A 5-litre detergent canister, 120 × 150 mm and 290 high, stands on a flat steel plate inside a machine and is changed by hand. It needs a holder that keeps it in place and catches drips from its cap and hose; a larger spill may run on into the machine's leak pan below. Measured from the canister's middle across its 120 mm side, a pump's head begins 85 mm away on one side and the plate ends 75 mm away on the other. Full, the canister weighs about 5.5 kg. The detergent is a dilute surfactant. Make 30 a year.

The holder is an open tray, 130 × 160 and 50 high, folded from 2 mm sheet with its corners welded shut. Inside, 126 × 156 gives the canister 3 mm on every side, enough to drop it in by hand yet too little for it to shift. Across, the tray ends 65 mm from the middle, 10 mm inside the plate's edge and 20 mm from the pump.

Walls of 50 mm hold the lowest sixth of the canister, so it cannot slide off, and leave the rest free to grip.

Stainless 304 resists the surfactant and can be welded to the plate. Four folds from a laser-cut blank need no special tool. The narrow gap round the canister holds drips only; anything more runs over into the leak pan, as allowed.

The part in build123d (millimetres):

```python
"""Canister tray."""

from functools import cache
from build123d import *

PAN_T = 2
CANISTER = (120, 150, 290)
CANISTER_TRAY = (CANISTER[0] + 10, CANISTER[1] + 10, 50)


def bend_radius(t):
    return t if t < 3 else 1.5 * t


def folded(plane, middle, t, span):
    """Sheet of thickness t with square bends: its middle line on a plane, run out along that plane's normal."""
    points = [Vector(*point) for point in middle]
    ways = [(b - a).normalized() for a, b in zip(points, points[1:])]
    lefts = [Vector(-w.Y, w.X) * t / 2 for w in ways]
    shifts = [lefts[0], *(a + b for a, b in zip(lefts, lefts[1:])), lefts[-1]]
    left, right = ([point + shift * side for point, shift in zip(points, shifts)] for side in (1, -1))
    with BuildSketch(plane.offset(span[0])) as s:
        Polygon(*right, *left[::-1], align=None)
        for k in range(1, len(ways)):
            inner, outer = (left[k], right[k]) if ways[k - 1].cross(ways[k]).Z > 0 else (right[k], left[k])
            fillet(s.vertices().sort_by_distance(inner)[0], bend_radius(t))
            fillet(s.vertices().sort_by_distance(outer)[0], bend_radius(t) + t)
    extrude(s.sketch, span[1] - span[0], dir=plane.z_dir)


def tray(length, width, depth, t):
    """Sheet with four edges folded up; the corners are welded shut."""
    for plane, a, b in ((Plane.XZ, length, width), (Plane.YZ, width, length)):
        half, flat = (a - t) / 2, b / 2 - t - bend_radius(t)
        folded(plane, [(-half, depth), (-half, t / 2), (half, t / 2), (half, depth)], t, (-flat, flat))


@cache
def make_canister_tray():
    with BuildPart() as p:
        tray(*CANISTER_TRAY, PAN_T)
    return p.part


result = make_canister_tray()
```
